The last live part of a robot's welding torch before the contact tip: it passes on current, wire and shielding gas.

- Datum: the end face of the copper conductor, 12 mm across, with an M9 × 1 thread 9 mm long in a hole 10 mm deep.
- Round the part: a ceramic bush, bore 13.1 mm to 4.5 mm ahead of the datum, then 10.1 mm to 8 mm. Beyond it, a nozzle with a 14 mm bore that ends at 72 mm.
- Contact tip: M6 thread 7 mm long, standing out 28 mm. It should end 2 mm inside the nozzle.
- A wire liner, 3.5 mm across, comes through the conductor and ends behind the tip. Gas flows round it and must leave evenly into the nozzle.
- Current up to 350 A. Tightened to 3 N m, and must not turn when tips are changed hot.
- 300 a year.

Current, heat and fine threads point to brass C360, turned from bar.

The tip's length puts the holder's end at 72 − 2 − 28 = 42 mm. A 9 mm stud screws into the conductor, and a 12 mm shoulder seats on its face. Inside the shoulder's chamfer that contact is about 38 mm², so 350 A crosses at 9 A/mm². Ahead of it the body is 10 mm across and fits through the ceramic bush.

A 5 mm bore leaves 10 mm² round the liner for gas. Four 2 mm holes, 20 mm ahead of the datum, give 12.6 mm² and open beyond the bush, so they don't throttle the flow.

Two flats, 8 mm across, take a spanner that tightens the holder and holds it while a tip is unscrewed. The weakest section is the thread relief, 7.6 mm outside and 5 mm inside: 3,000 / 70 mm³ = 43 MPa in torsion.

The part in FreeCAD (millimetres):

```python
"""Tip holder. z points toward the contact tip; the datum, the conductor's end face, is at z = 30."""

import FreeCAD as App
import Part
from FreeCAD import Vector

CONDUCTOR_D, CONDUCTOR_END = 12, 30
STUD = (9, 1, 9)
TIP_THREAD = (6, 9)
HOLDER_START, HOLDER_SHOULDER, HOLDER_END, STUD_RELIEF = CONDUCTOR_END - STUD[2], CONDUCTOR_END + 4, 72, (7.6, 1.5)
HOLDER_D = 10
GAS_WAY = 5
GAS_HOLES = (2, 50)
HOLDER_FLATS = (8, 55, 61, 3)  # for the spanner that tightens the holder, and holds it while the tip is changed: across, from, to, radius of the run-outs
edge = 0.3

# The section (radius, z), with its square outer corners chamfered
TIP_HOLDER = [
    (GAS_WAY / 2, HOLDER_START),
    (STUD[0] / 2 - edge, HOLDER_START),
    (STUD[0] / 2, HOLDER_START + edge),
    (STUD[0] / 2, CONDUCTOR_END - STUD_RELIEF[1]),
    (STUD_RELIEF[0] / 2, CONDUCTOR_END - STUD_RELIEF[1]),
    (STUD_RELIEF[0] / 2, CONDUCTOR_END),
    (CONDUCTOR_D / 2 - edge, CONDUCTOR_END),
    (CONDUCTOR_D / 2, CONDUCTOR_END + edge),
    (CONDUCTOR_D / 2, HOLDER_SHOULDER - edge),
    (CONDUCTOR_D / 2 - edge, HOLDER_SHOULDER),
    (HOLDER_D / 2, HOLDER_SHOULDER),
    (HOLDER_D / 2, HOLDER_END - edge),
    (HOLDER_D / 2 - edge, HOLDER_END),
    (TIP_THREAD[0] / 2, HOLDER_END),
    (TIP_THREAD[0] / 2, HOLDER_END - TIP_THREAD[1]),
    (GAS_WAY / 2, HOLDER_END - TIP_THREAD[1]),
]
section = Part.makePolygon([Vector(r, 0, z) for r, z in TIP_HOLDER + TIP_HOLDER[:1]])
holder = Part.Face(section).revolve(Vector(0, 0, 0), Vector(0, 0, 1), 360)

gas_holes = [
    Part.makeCylinder(GAS_HOLES[0] / 2, 16, Vector(-8, 0, GAS_HOLES[1]), Vector(1, 0, 0)),
    Part.makeCylinder(GAS_HOLES[0] / 2, 16, Vector(0, -8, GAS_HOLES[1]), Vector(0, 1, 0)),
]

across, start, end, r = HOLDER_FLATS
flat = Part.makeBox(CONDUCTOR_D - across / 2, 2 * across, end - start + 2 * r, Vector(across / 2, -across, start - r))
run_outs = [e for e in flat.Edges
            if abs(e.CenterOfMass.x - across / 2) < 1e-6 and abs(e.CenterOfMass.y) < 1e-6]
flat = flat.makeFillet(r, run_outs)
flats = [flat, flat.rotated(Vector(0, 0, 0), Vector(0, 0, 1), 180)]

for tool in gas_holes + flats:
    holder = holder.cut(tool)

result = holder.removeSplitter()
Part.show(result)
```
